A 3D camera of 0.8 kg rides on top of a lift truck's load backrest and looks forward over the pallet. The backrest is a steel channel of 4.76 mm sheet, 524 mm wide, with flanges that run 40 mm back from its front face; its upper edge has a recess 204 mm wide in the middle and one 78 mm wide centred 178 mm to either side. Taking the front face and the centre line as datum, the camera stands on two feet of 16 mm, 24 mm either side of centre and 42 mm back, each with an M5 thread from below. Loads may push against the front face, so nothing may stand ahead of it. The support must hold its aim while the carriage lifts, brakes and shakes. We build 150 trucks a year.

One flat plate can carry the camera and close the top of the channel at the same time. Welded from inside the channel to the front wall and both flanges, so that no bead stands ahead of the load face, it ties the flanges together and bridges the recesses, so the camera's aim doesn't hang on a free edge.

I cut it by laser from 4.76 mild steel, the same sheet as the backrest, and it needs no bends. It is 524 wide, flush with the flanges, and 42 deep, which covers their 40 with 2 to spare. That ledge is too narrow for a weld, so the fillets run under the plate, along the inner faces. The front edge is level with the load face.

The camera's feet sit 42 back, right at that rear edge, so the middle runs out in a tongue to 58. Behind each foot 8 mm of plate remains. The tongue widens from 80 to 120 toward the plate, with rounded corners, so there is no sharp notch where it shakes. Two 5.5 holes take the M5 screws from below.

CAD program (CadQuery, mm):

```python
"""Camera shelf."""

import cadquery as cq

T5 = 4.76
CLEARANCE = {3: 3.4, 4: 4.5, 5: 5.5, 6: 6.6, 8: 9, 10: 11, 12: 13.5, 16: 17.5}
BACKREST_Y = 88
BACKREST_HALF = 262
CAMERA_Y, CAMERA_FEET = 46, (-24, 24)


def both(half):
    """The corners of a right half, and of its mirror image."""
    return half + [(-x, y) for x, y in half[::-1]]


p = (
    cq.Workplane("XY")
    .polyline(both([(BACKREST_HALF, 0), (BACKREST_HALF, -42), (60, -42), (40, -58)]))
    .close()
    .pushPoints([(x, CAMERA_Y - BACKREST_Y) for x in CAMERA_FEET])
    .circle(CLEARANCE[5] / 2)
    .extrude(T5)
)

# corner radii, by distance from the centreline
for x, r in [(BACKREST_HALF, 6), (60, 20), (40, 10)]:
    p = p.edges("|Z").filter(lambda e: abs(abs(e.Center().x) - x) < 0.01).fillet(r)

result = p
```
